- One side of a clamped lamp pivot. It carries a tubular rod and leads an electric cable from the pivot into it. Two per lamp, 4,000 a year.
- Datum: end face of the pivot's fixed barrel, 28.6 mm across; distances run outward along the pivot's axis.
- The barrel has a conical seat, 15° a side, 26.5 mm at its mouth and 4 mm deep, with a brass liner 0.8 mm thick (measured radially).
- The rod, 12.7 mm outside, stands square to the axis at 9 mm. Its end is 8.5 mm from the axis.
- An M6 bolt on the axis pulls this part into the seat with 1,320 N. A 7.2 mm tube round the bolt reaches out to 12 mm.
- The 4.3 mm cable winds round that tube, then turns into the rod.
- A 17 mm cap on the bolt's tip comes to rest against this part at 19.5 mm.
- Torque through the seat: up to 7.5 N m.

The cheek is at once a cone, a nut and a cable box. It is turned from S235 bar in two settings, and the rod's socket is milled.

The disc is 31 mm across and 17 mm thick, slightly larger than the barrel, with 2.5 mm rounded edges. It stands 0.5 mm off the barrel, so only the cone bears. The nose is 4 mm long and tapers from 25.2 to 23.0 mm, which leaves room for the liner.

An 18 mm chamber opens through the nose and gives the cable a ring 5.4 mm wide round the tube. Its rim is chamfered by 0.6 mm. An 11 mm passage leads on into the rod. Sharp edges where it leaves the chamber would rub the cable as it turns into the rod, so they are rounded by 0.5 mm. The passage reaches 2 mm below the chamber's floor, so a pocket 3 mm deep is milled into the floor there. The passage then leaves through the wall alone, and a cutter can follow its edge without meeting a corner. The pocket's edge toward the bolt is rounded by 0.5 mm too. Its two corners are drawn sharp; a 3 mm cutter leaves its own radius there, clear of the passage.

The chamber's wall is 9 mm from the axis and the rod's end 8.5 mm. Over a width of 6 mm, on the sides toward the nose and the boss, the cable therefore meets the rod itself. The rod's designer is asked to break the edges of that end by 0.5 mm, inside and out.

Behind the chamber 5 mm of disc remains, and 2 mm behind the pocket, which spans less than a third of the way round. A 17 mm boss adds 2 mm, so the M6 thread is 7 mm long, and gives the cap its face.

The 12.8 mm socket overlaps the rod by at least 5.6 mm for brazing. The nose and the M6 thread are masked when the rest is powder coated.

The model, in FreeCAD:

```python
"""Cord cheek.

The origin is the middle of the disc, on the pivot's axis, 9 mm out from the barrel's end face.
+z points back to the barrel, +x along the rod.
"""

from math import radians, tan
import FreeCAD as App
import Part
from FreeCAD import Vector

TUBE_SOCKET = 12.8
MOUTH_D = 11
CHEEK_D = 31
CHEEK_T = 17
CHEEK_R = 2.5
BOSS_D = 17
BOSS_L = 2
SEAM = 0.5
CONE_D, CONE_ANGLE, CONE_L = 26.5, 15, 4  # at the barrel's end; too steep to stick
LINER_T = 0.8
CHEEK_FLOOR = 8.5
PASSAGE_FLOOR = 5.5
CHAMBER_D, CHAMBER_END, WIRE_EDGE = 18, 3.5, 0.6  # the cable's chamber ends CHAMBER_END past the middle of the disc
POCKET_AT, POCKET_END, MOUTH_EDGE = 5, 6.5, 0.5  # from POCKET_AT toward the rod it ends at POCKET_END; the round on the cable's way out
BOLT_D = 6


def cone_d(depth):
    """The barrel's cone, so far inside its end."""
    return CONE_D - 2 * depth * tan(radians(CONE_ANGLE))


NOSE_ROOT = cone_d(-SEAM) - 2 * LINER_T


def cut_bore(body, d, floor):
    """A round bore from that floor toward +x."""
    return body.cut(Part.makeCylinder(d / 2, CHEEK_D, Vector(floor, 0, 0), Vector(1, 0, 0)))


def chamber():
    """The cable's room. Its floor sinks toward +x, so that the passage leaves through the wall alone."""
    room = Part.makeCylinder(CHAMBER_D / 2, CHEEK_D, Vector(0, 0, -POCKET_END))
    room = room.rotated(Vector(0, 0, 0), Vector(0, 0, 1), 180)  # turns the wall's seam away from the passage
    step = Part.makeBox(
        CHEEK_D, CHEEK_D, CHEEK_D, Vector(POCKET_AT - CHEEK_D, -CHEEK_D / 2, -CHAMBER_END - CHEEK_D)
    )
    edge = max(step.Edges, key=lambda e: e.CenterOfMass.x + e.CenterOfMass.z)
    return room.cut(step.makeFillet(MOUTH_EDGE, [edge]))


def cheek_blank():
    """A disc with its bare, conical nose toward +z."""
    disc = Part.makeCylinder(CHEEK_D / 2, CHEEK_T, Vector(0, 0, -CHEEK_T / 2))
    disc = disc.makeFillet(CHEEK_R, [e for e in disc.Edges if isinstance(e.Curve, Part.Circle)])
    nose_tip = NOSE_ROOT - 2 * CONE_L * tan(radians(CONE_ANGLE))
    nose = Part.makeCone(NOSE_ROOT / 2, nose_tip / 2, CONE_L, Vector(0, 0, CHEEK_T / 2))
    return disc.fuse(nose)


boss_end = Vector(0, 0, -CHEEK_T / 2 - BOSS_L)
boss = Part.makeCylinder(BOSS_D / 2, BOSS_L, boss_end)
cheek = cheek_blank().fuse(boss).cut(chamber()).removeSplitter()

nose_face = max(cheek.Faces, key=lambda f: f.CenterOfMass.z)
rim = min(nose_face.Edges, key=lambda e: e.Curve.Radius)
cheek = cheek.makeChamfer(WIRE_EDGE, [rim])
cheek = cheek.cut(Part.makeCylinder(BOLT_D / 2, BOSS_L + CHEEK_T, boss_end))

# The passage's mouth is rounded before the socket is cut
cheek = cut_bore(cheek, MOUTH_D, PASSAGE_FLOOR)
mouth = min(cheek.Edges, key=lambda e: e.CenterOfMass.distanceToPoint(Vector(CHAMBER_D / 2, 0, 0)))
cheek = cheek.makeFillet(MOUTH_EDGE, [mouth])

result = cut_bore(cheek, TUBE_SOCKET, CHEEK_FLOOR)
Part.show(result)
```
